Four leaning posts join a robot's chassis to its waist and carry all that stands above. Datum: floor level at the robot's middle. Each post runs straight from a foot plate, at 222 across, 110 fore or aft and 40 up, to the underside of a waist plate at 68 across, 40 fore or aft and 865 up. Both plates are level, 5 mm thick and of mild steel.

At heights of 195 and 372, small level steel tabs reach inward from the post toward the middle and hold decks with about 10 kg of equipment. When a guest leans on the robot, a post sees up to 600 N along its length, either way, and 25 N sideways at its head. It is hidden indoors under a cover. The frame is never taken apart. 600 a year.

The two plates fix the line: a lean of 11.6 degrees and a length of 842 mm. What remains open is the section. I take square tube, 20 x 20 x 1.5, in mild steel, since it welds to the plates and gives the deck tabs a flat face. Round tube would need each tab's end shaped to it.

Strength is not the limit. 600 N on 111 mm2 is 5 MPa, and the tube buckles only near 18 kN with hinged ends. The 25 N sideways, taken as if the head were free, gives 21 N m and 33 MPa. Thinner wall would carry that, but it is harder to weld without burning through.

Both ends are sawn parallel, at the lean, square to one pair of faces, so the post sits flat on both plates. All four posts are then the same piece, simply turned to their corner, and need only a saw stop and one angle setting.

CAD program (FreeCAD, mm):

```python
"""Frame post, drawn upright along z, without its lean. The origin is the middle of its lower end, not the brief's datum; x points outward, away from the robot's middle."""

import math
import FreeCAD as App
import Part
from FreeCAD import Vector

CHASSIS_Z = 35
TUBE, TUBE_WALL, TUBE_R, THICK_PLATE = 20, 1.5, 1.5, 5
POST_FOOT, POST_HEAD, WAIST_Z = (222, 110), (68, 40), 870
POST_RISE = WAIST_Z - CHASSIS_Z - 2 * THICK_PLATE
POST_LEAN = math.degrees(math.atan2(math.dist(POST_FOOT, POST_HEAD), POST_RISE))


def box_tube(w, d, wall, r, length):
    outer = Part.makeBox(w, d, length, Vector(-w / 2, -d / 2, 0))
    outer = outer.makeFillet(r, [e for e in outer.Edges if e.BoundBox.ZLength > length / 2])
    inner = Part.makeBox(w - 2 * wall, d - 2 * wall, length, Vector(wall - w / 2, wall - d / 2, 0))
    return outer.cut(inner)


lean = math.radians(POST_LEAN)
length = POST_RISE / math.cos(lean)
drop = TUBE * math.tan(lean)
tube = box_tube(TUBE, TUBE, TUBE_WALL, TUBE_R, length + 2 * TUBE).translated(Vector(0, 0, -TUBE))

# Both ends are level once the post leans
between = Part.Face(Part.makePolygon([
    Vector(-TUBE, -TUBE, drop),
    Vector(TUBE, -TUBE, -drop),
    Vector(TUBE, -TUBE, length - drop),
    Vector(-TUBE, -TUBE, length + drop),
    Vector(-TUBE, -TUBE, drop),
])).extrude(Vector(0, 2 * TUBE, 0))
post = tube.common(between)

result = post
Part.show(result)
```
